Two decks of a waste screen stand in line, each under its own hood, and a gap of 119.2 mm is left between the hoods. A small cover closes it against dust; design its sheet. End frames, 6.35 mm thick at one end and 3.04 mm at the other, will be welded on within that gap and screwed to the neighbouring hoods. Slots in the hoods' feet let each hood shift 4 mm along its deck. From the centre line at foot level, the frames' inner outline starts 634 mm out, leans in at 45 degrees, and is flat 235 mm up; their feet reach 700 mm out, and stand 1,730 mm above the floor on decks 1,540 mm wide. Each sloping side takes a handle of 7.94 mm rod with its legs 100 mm apart, and one person should be able to lift the cover. It meets damp waste and frequent cleaning. 20 a year.

The sheet follows the frames: a flat roof, two sides at 45 degrees and two flat feet. That makes four bends in one strip, with no seam along it for dust to leak through.

Damp waste and cleaning would soon spoil paint on thin sheet, so it is stainless 304, 2.28 mm thick, laser cut, bent to a 2.5 mm inside radius and passivated after welding. The strip is 109.9 mm wide, which is the gap less the two end frames. No play is taken off, as the hoods are slid apart to let the cover in, then drawn up to it. It weighs 1,595 x 110 x 2.28 mm x 7.9 g/cm³ = 3.2 kg, or about 9 kg with end frames and handles, light enough for one person to carry. But one person can't lift it off by hand: the handles are 1.04 m apart and 1.85 m above the floor, and from beside the deck the far one is 1.3 m away. A hoist with a sling hooked to both handles won't do either: the hooks pull about 165 mm above the feet, while the weight (3.2 kg of sheet at 168 mm, 5.4 kg of frames at 195 mm) centres at 185 mm, so the cover would tip as it came free. As drawn, the one-person lift is missed. Two lifting eyes must be welded on the roof, one near each bend, 13 mm from the strip's middle toward the thicker frame. With a hoist, and a sling hooked to these from steps on either side, one person can lift it.

The feet have no screw holes, as the end frames hold the cover to its neighbours. Each side has two 8.1 mm holes, one above the other about the middle of the slope. The handle's legs pass through them and are welded inside, where the weld is out of the hand's way.

The part in CadQuery (millimetres):

```python
"""Joint cover."""

from math import sqrt
import cadquery as cq

PLATE = 9.53
LIGHT = 6.35
ARCH_T = 3.04
HOOD_T = 2.28
HALF_L = 2020
CHAIN_PITCH = 31.75
ROTORS = 11
PITCH = 11 * CHAIN_PITCH
JOINT_Y = (ROTORS - ROTORS // 2) * PITCH  # middle of the gap, from the middle of a deck
FLANGE_X = 700
END_Y = HALF_L + PLATE  # end of a deck, from its middle
DECK_PITCH = 2 * JOINT_Y
HOOD_RISE, ARCH_W, HOOD_R = 280, 45, 2.5
HOOD_L = 2 * (END_Y + LIGHT)
JOINT_COVER_L = DECK_PITCH - HOOD_L
HANDLE_L = 100
HANDLE_HOLE_D = 8.1
HOOD_FOOT_X = FLANGE_X - ARCH_W * sqrt(2)  # the sides slope at 45 degrees
HOOD_H = HOOD_RISE - ARCH_W
SLOPE_MID = (HOOD_FOOT_X - HOOD_H / 2, HOOD_H / 2 + HOOD_T / 2)

length = JOINT_COVER_L

# sharp corners of the folded section, right half
miter = HOOD_T / 2 * (sqrt(2) - 1)
upper = [
    (FLANGE_X, HOOD_T),
    (HOOD_FOOT_X + miter, HOOD_T),
    (HOOD_FOOT_X - HOOD_H + miter, HOOD_H + HOOD_T),
]
lower = [
    (FLANGE_X, 0),
    (HOOD_FOOT_X - miter, 0),
    (HOOD_FOOT_X - HOOD_H - miter, HOOD_H),
]
section = upper + [(-x, z) for x, z in upper[::-1]] + [(-x, z) for x, z in lower] + lower[::-1]


def is_bend(edge):
    return abs(edge.Center().x) < FLANGE_X - 1


def is_inside(edge):
    return HOOD_T / 2 < edge.Center().z < HOOD_H + HOOD_T / 2


sheet = (
    cq.Workplane("XZ", origin=(0, LIGHT - length / 2, 0))
    .polyline(section)
    .close()
    .extrude(-(length - LIGHT - ARCH_T))
)

# inside, then outside of the bends
sheet = sheet.edges("|Y").filter(lambda e: is_bend(e) and is_inside(e)).fillet(HOOD_R)
sheet = sheet.edges("|Y").filter(lambda e: is_bend(e) and not is_inside(e)).fillet(HOOD_R + HOOD_T)

# handle holes, square to the slopes
for side in (-1, 1):
    slope = cq.Plane(
        origin=(side * SLOPE_MID[0], 0, SLOPE_MID[1]),
        xDir=(1, 0, -side),
        normal=(side, 0, 1),
    )
    holes = (
        cq.Workplane(slope)
        .rarray(HANDLE_L, 1, 2, 1)
        .circle(HANDLE_HOLE_D / 2)
        .extrude(HOOD_T, both=True)
    )
    sheet = sheet.cut(holes)

result = sheet
```
